Behind the bolted joints of our 480 V bus, the wall towards the cable space has a window, so that a fitter can reach the bolts with a torque wrench. This cover shuts the window in service and keeps cables and hands away from the bus.

The wall is 12 mm glass-polyester plate. Its window is 444 mm wide and 350 mm high. Two M6 threads in the wall are level with the window's centre, 234 mm to the left and right of it. The cover lies on the cable side. The bars are 90 mm in front of the wall and only 25 mm apart from phase to phase.

The cover carries its own weight. Air in the bus space may be warm, as the bars may rise 65 K. The lineup is tested at 2200 V. A cover that slips into the window must not be able to short the bars. The yearly number is 360.

With phases only 25 mm apart, a steel cover that slipped through the window could bridge two bars. This one is therefore GPO-3, the insulating glass polyester of the wall itself. It is routed from flat sheet, which needs no mould at 360 a year.

It measures 492 × 374 mm, so it laps the window by 24 mm at the sides and 12 mm at top and bottom. The wider side laps make room for the screws, which stand 12 mm outside the window and 12 mm from the cover's edge.

Two 7 mm holes at 468 mm match the threads in the wall, and two screws are quick to undo when the joints are checked. At 6 mm thick the cover weighs about 2 kg (492 × 374 × 6 mm × 1.8), light enough to hold with one hand while the screws go in. The outer corners are rounded by 6 mm.

The part in OpenSCAD (millimetres):

```openscad
// Main access cover.

$fn = 96;

MAIN_PITCH = 200;
MAIN_RISER_X = 100;
// windows in the bus walls, behind the bolted joints
ACCESS_H = 350;
ACCESS_LAP = 24;
ACCESS_T = 6;

corner_r = 6;
screw_d = 7;
eps = 0.01;

// The access window's middle and its width. x = 0 is the middle of the switchgear section,
// so the window's centre lies at x = 100, z = 0; the face at y = 0 lies on the wall.
x = MAIN_RISER_X;
width = 2 * MAIN_PITCH + 44;

module rounded_rectangle(w, h, r) {
    offset(r = r)
        square([w - 2 * r, h - 2 * r], center = true);
}

module access_screws() {
    for (side = [-1, 1])
        translate([side * (width + ACCESS_LAP) / 2, 0, -eps])
            cylinder(d = screw_d, h = ACCESS_T + 2 * eps);
}

module cover() {
    translate([x, ACCESS_T, 0])
        rotate([90, 0, 0])
            difference() {
                linear_extrude(height = ACCESS_T)
                    rounded_rectangle(width + 2 * ACCESS_LAP, ACCESS_H + ACCESS_LAP, corner_r);
                access_screws();
            }
}

cover();
```
